- Carries one side of a camera cradle on its tilt drive. Datum: tilt axis and drive flange face; angles from rearward, through up.
- Flange: 71 mm across; 46 mm pilot, 2.5 high; four M5 at radius 30.5 (60, 120, 240, 300 degrees), 4 mm dowel at 0. Two leads pass the middle in a 22 mm grommet for a 3 mm wall.
- Post: vertical 16 mm tube, 31 mm towards the camera, 32 behind the axis. It slides for balance, then is gripped; the key comes from the drive's side.
- Housing: radius 48.5, starting 8 mm behind the flange. From 42 mm on stand its mounting rim, radius 57, and the fork's arm, which runs rearward. At radius 42 the housing's face has a 10 mm stop buffer (40 degrees), on a pin that stands 7 mm out, and a lock hole for an M8 plunger (220 degrees, cradle level).
- Travel: 70 degrees up, 150 down, 3 over.
- The camera begins 57 mm from the flange.
- Load: 57 N m at the stop. 60 a year.

Flange, stops, lock and post grip all take their place from the tilt axis, so one block of 6061 holds them and no joint can slip between them.

A 6 mm disc bolts to the flange, with a 3 mm deep pilot. Towards the housing it carries a raised rim, 7 mm high, in a sector of 134 degrees: the full circle less 220 degrees of travel and 3 over at each end. Its flanks, set in by half the buffer, meet it with 57/0.042 = 1.4 kN. The lock plunger's M8 thread runs through the same rim, 13 mm deep.

Behind the axis the block grips the post over 32 mm, two diameters, so the post can't rock. A 1.5 mm slit and two M4 screws close it. They go in from the drive's side 58 mm behind the axis, beside the housing. Its mounting rim and the fork's arm leave 44 mm over the heads, so an angled key reaches them with the camera on. The block ends 43 mm from the flange, clear of the camera.

The model, in build123d:

```python
"""Motor clamp. The origin is the cradle's middle on the tilt axis: x points to the drive, whose flange face lies at x = 119, y rearward and z up.
The disc is drawn on the drive's own axes, with x rearward, y up and z from the housing's front face, and is then put in place."""

import math
from build123d import *

TILT_UP = 70
TILT_DOWN = 150
OVERRUN = 3
CLEAR = {2.5: 2.9, 3: 3.4, 4: 4.5, 5: 5.5, 6: 6.6, 8: 9, 10: 11}
OUT_FACE = -8
OUT_PILOT = 46
OUT_BOLT_R = 30.5
SEAT_Z = 41
HOUSING_R, DISC_FREE_R, OUT_DISC, STOP_RIM_Z = 48.5, 36, 6, -1
STOP_R = 42
BUFFER_D = 10
FORK = 35
FORK_FAR = 185.5
TILT_SEAT = FORK_FAR - FORK / 2
TILT_FACE = TILT_SEAT - SEAT_Z + OUT_FACE
POST_X = 88
POST_Y = 32
POST_D = 16
CLAMP_HALF, CLAMP_H, CLAMP_BACK, CLAMP_SCREW_Y, SLIT = 12, 32, 64, 58, 1.5
IDLER_FACE = -POST_X - CLAMP_HALF - 2
X, Y, Z = Vector(1, 0, 0), Vector(0, 1, 0), Vector(0, 0, 1)
DOWN = (Align.CENTER, Align.CENTER, Align.MAX)


def at(x, y, z, out=Z):
    """A place on a face, with its z pointing out of the face."""
    return Plane((x, y, z), z_dir=out).location


def polar(r, angle):
    return r * math.cos(math.radians(angle)), r * math.sin(math.radians(angle))


def circle_of(r, angles, z, out=Z):
    return [at(*polar(r, a), z, out) for a in angles]


def reverse(places, depth):
    """The same holes, seen from the face that lies depth behind."""
    return [p * Pos(0, 0, -depth) * Rot(180, 0, 0) for p in places]


def block(xs, ys, zs, mode=Mode.ADD):
    with Locations((sum(xs) / 2, sum(ys) / 2, sum(zs) / 2)):
        Box(abs(xs[1] - xs[0]), abs(ys[1] - ys[0]), abs(zs[1] - zs[0]), mode=mode)


def drill(places, d, depth, lead_in=0):
    with Locations(*places):
        Cylinder(d / 2, depth, align=DOWN, mode=Mode.SUBTRACT)
        if lead_in:
            Cone(d / 2, d / 2 + lead_in, lead_in, align=DOWN, mode=Mode.SUBTRACT)


def inside_corners(sketch):
    """The corners of a sketch that a cutter leaves round."""
    face = sketch.faces()[0]
    return [v for v in face.vertices() if sum(face.is_inside(Vector(v) + Vector(*polar(0.2, a))) for a in range(5, 360, 30)) > 6]


OUT_ANGLES = (60, 120, 240, 300)
OUT_HOLES, OUT_DOWEL = circle_of(OUT_BOLT_R, OUT_ANGLES, OUT_FACE, -Z), circle_of(OUT_BOLT_R, [0], OUT_FACE, -Z)
TILT_MIDDLE = (TILT_DOWN - TILT_UP) / 2
TILT_SHAFT = Plane((TILT_SEAT - SEAT_Z, 0, 0), Y, X).location
LOOM_HOLE = 22


def output_disc(middle, travel, plunger, tongue=0):
    """The disc on a drive's flange. Its raised rim, about the angle middle, meets the stop buffer OVERRUN past half the travel each way, and carries the lock plunger."""
    half = 180 - travel / 2 - OVERRUN
    tip = Vector(*polar(BUFFER_D / 2 / math.sin(math.radians(half)), middle))
    with BuildPart() as disc:
        with BuildSketch(Plane.XY.offset(OUT_FACE)) as sector:
            Circle(HOUSING_R)
            Polygon(tip, *(tip + Vector(*polar(2 * HOUSING_R, middle + a)) for a in (-half, 0, half)), align=None, mode=Mode.INTERSECT)
        extrude(amount=STOP_RIM_Z - OUT_FACE)
        drill([at(0, 0, STOP_RIM_Z)], 2 * DISC_FREE_R, STOP_RIM_Z - OUT_FACE)
        with BuildSketch(Plane.XY.offset(OUT_FACE)) as plan:
            Circle(DISC_FREE_R)
            add(sector.sketch_local)
            if tongue:
                Rectangle(tongue, CLAMP_H, align=(Align.MIN, Align.CENTER))
            fillet(inside_corners(plan.sketch_local), 3.5)
        extrude(amount=-OUT_DISC)
        drill([at(0, 0, OUT_FACE)], OUT_PILOT, 3, lead_in=0.5)
        drill([at(0, 0, OUT_FACE)], LOOM_HOLE, OUT_DISC)
        drill(reverse(OUT_HOLES, 0), CLEAR[5], OUT_DISC)
        drill(reverse(OUT_DOWEL, 0), 4.1, 4)
        drill(plunger, 8, PLUNGER_THREAD)
    return disc.part


PLUNGER_THREAD = STOP_RIM_Z - OUT_FACE + OUT_DISC
TILT_PLUNGER = circle_of(STOP_R, [180 + TILT_MIDDLE], OUT_FACE - OUT_DISC, -Z)


def post_screws(side):
    """They go in from the outside, behind the tilt drive, where a key reaches them with the camera on."""
    return [at(TILT_FACE - OUT_DISC if side > 0 else IDLER_FACE, CLAMP_SCREW_Y, z, side * X) for z in (-8, 8)]


def post_clamp(side):
    """Bore, slit and screws that grip a cradle post, which slides for balance in height."""
    drill([at(side * POST_X, POST_Y, CLAMP_H / 2)], POST_D, CLAMP_H, lead_in=0.4)
    reach = abs(post_screws(side)[0].position.X) - POST_X
    drill(post_screws(side), CLEAR[4], reach)
    drill(post_screws(side), 4, reach + CLAMP_HALF)
    block((side * POST_X - SLIT / 2, side * POST_X + SLIT / 2), (POST_Y, CLAMP_BACK), (-CLAMP_H, CLAMP_H), Mode.SUBTRACT)


with BuildPart() as clamp:
    add(TILT_SHAFT * output_disc(180, TILT_UP + TILT_DOWN, TILT_PLUNGER, tongue=CLAMP_SCREW_Y - 6))
    block((POST_X - CLAMP_HALF, TILT_FACE - OUT_DISC), (POST_Y - CLAMP_HALF, CLAMP_BACK), (-CLAMP_H / 2, CLAMP_H / 2))
    post_clamp(1)

result = clamp.part
```
